- Turns the rotation of a lead screw into the stroke of a hollow rod, and acts as the stop at one end of that stroke.
- Datum: the rod's end face, positive outward.
- Rod: stainless steel, 15.5 mm outside at the end, with a 12 mm bore 16 mm deep, chamfered 0.5 mm at its mouth.
- Screw: steel, 1/4-28 UNF. At the inner stop its tip is 11.9 mm below the datum; at the outer end of the stroke its thicker journal begins 5.1 mm above it.
- Stop face: a ring at 0, with a 16 mm bore, at the bottom of a 21 mm counterbore.
- Loads: 2.2 kN onto the stop, 5.2 kN pulling out of the rod.
- The rod is ground after this part is fixed in it, and must run true to the thread.
- It can't be replaced later. Greased, in air.
- Quantity: 1,000 a year.

A nut that can't be replaced should wear slowly against steel, so I turn it from phosphor bronze and grease it.

Its 11.95 mm shank is 15 mm long and is brazed into the rod. Between the chamfers the joint has about 525 mm², so a pull of 5.2 kN shears it at only 10 MPa.

The flange is 20 mm in diameter, which fits the 21 mm counterbore. It lands on the ring between 16 and 20 mm, 113 mm², so 2.2 kN presses with 19 MPa. At 3 mm thick it stays 2.1 mm short of the screw's journal at the far end of the stroke.

The thread runs through both shank and flange. Even at the inner stop, where the screw's tip is inside the nut, about 12.7 mm is engaged, or 14 turns. A 60 degree countersink, 8 mm wide, opens the thread at the flange. It serves as the centre from which the rod is ground true to the thread.

CAD program (OpenSCAD, mm):

```openscad
// Drive nut. Brazed into the rod; its flange is the stop at the inner end of the stroke.

$fn = 96;

FIT = 0.05;  // comes off the shaft in braze joints and sliding fits
CHAMFER = 0.5;
NUT_D = 12;
NUT_L = 15;
NUT_FLANGE_D = 20;
NUT_FLANGE_L = 3;
NUT_CENTRE_D = 8;
NUT_CENTRE_ANGLE = 60;
SCREW_D = 6.35;

module nut() {
    shaft_r = (NUT_D - FIT) / 2;
    flange_r = NUT_FLANGE_D / 2;
    screw_r = SCREW_D / 2;
    centre_r = NUT_CENTRE_D / 2;
    centre_depth = (centre_r - screw_r) / tan(NUT_CENTRE_ANGLE / 2);

    rotate_extrude()
        polygon([
            [screw_r, -NUT_L],
            [shaft_r - CHAMFER, -NUT_L],
            [shaft_r, -NUT_L + CHAMFER],
            [shaft_r, 0],
            [flange_r, 0],
            [flange_r, NUT_FLANGE_L - CHAMFER],
            [flange_r - CHAMFER, NUT_FLANGE_L],
            [centre_r, NUT_FLANGE_L],
            [screw_r, NUT_FLANGE_L - centre_depth]
        ]);
}

nut();
```
